A drone's landing gear has eight places where one 12 mm aluminium tube ends square against another that runs through. The end of the first stands 6.3 mm from the axis of the second. Each joint is to be made of two identical pieces, closed round the tubes after they are in place, so 4,800 pieces are needed a year. A hard landing pushes the ending tube toward the other with about 226 N and sideways with 54 N. The joints live outdoors among crop chemicals and must come apart with a screwdriver.

4,800 identical pieces a year pay for a mould, so this is a glass-filled nylon moulding, and the shape follows from making one half serve on both sides.

Each half is a split tee with 12 mm channels, 17 mm outside round the through tube and 16.8 mm round the other, which gives walls of 2.5 and 2.4 mm. It grips 30 mm of the through tube and reaches 22 mm from that tube's axis, so it holds 15.7 mm of the other. The parting faces stay 0.6 mm apart, so the screws close on the tubes and not on each other. The heavy push goes from tube to tube once the 0.3 mm between them is taken up; the nylon mainly keeps them in line.

Four lugs stand round the crossing. Two have 3.1 mm clearance holes, and their mirror images have 2.4 mm pilots. Turn one half over and each clearance hole faces a pilot, so tapping screws enter from both sides without nuts. The end faces have 1.5 degrees of draft.

The model, in build123d:

```python
"""Tee half. Two of these, face to face, clamp a run along x and a branch along y."""

import math
from build123d import *

UP = (Align.CENTER, Align.CENTER, Align.MIN)
SIDES = (1, -1)


def sin(degrees):
    return math.sin(math.radians(degrees))


def cos(degrees):
    return math.cos(math.radians(degrees))


GEAR_D = 12
TEE_D, TEE_RUN, TEE_BRANCH, TEE_GAP, TEE_LUG_D, TEE_LUG_H, TEE_PILOT, TEE_CLEAR, DRAFT = 17, 30, 22, 0.6, 6.6, 6.6, 2.4, 3.1, 1.5
TEE_SCREWS = [(9.4, 9.4), (-8, -9.4)]  # clearance holes; their mirror images are the pilots


def tee_channels():
    with BuildPart() as channels:
        Cylinder(GEAR_D / 2, 2 * TEE_RUN, rotation=(0, 90, 0))
        Cylinder(GEAR_D / 2, 2 * TEE_BRANCH, rotation=(-90, 0, 0), align=UP)
    return channels.part


with BuildPart() as tee:
    Cylinder(TEE_D / 2, TEE_RUN + 2, rotation=(0, 90, 0))
    Cylinder(TEE_D / 2 - 0.1, TEE_BRANCH + 1, rotation=(-90, 0, 0), align=UP)
    for x, y in ((TEE_RUN / 2, 0), (-TEE_RUN / 2, 0), (0, TEE_BRANCH)):
        split(bisect_by=Plane((x, y, 0), z_dir=Vector(x, y, 0).normalized() * -cos(DRAFT) - Vector(0, 0, sin(DRAFT))))
    with Locations(*[(side * x, y) for x, y in TEE_SCREWS for side in SIDES]):
        Cone(TEE_LUG_D / 2 + TEE_LUG_H * sin(DRAFT), TEE_LUG_D / 2, TEE_LUG_H, align=UP)
    split(bisect_by=Plane.XY.offset(TEE_GAP / 2))
    add(tee_channels(), mode=Mode.SUBTRACT)
    for side, d in ((1, TEE_CLEAR), (-1, TEE_PILOT)):
        with Locations(*[(side * x, y) for x, y in TEE_SCREWS]):
            Hole(d / 2)

result = tee.part
```
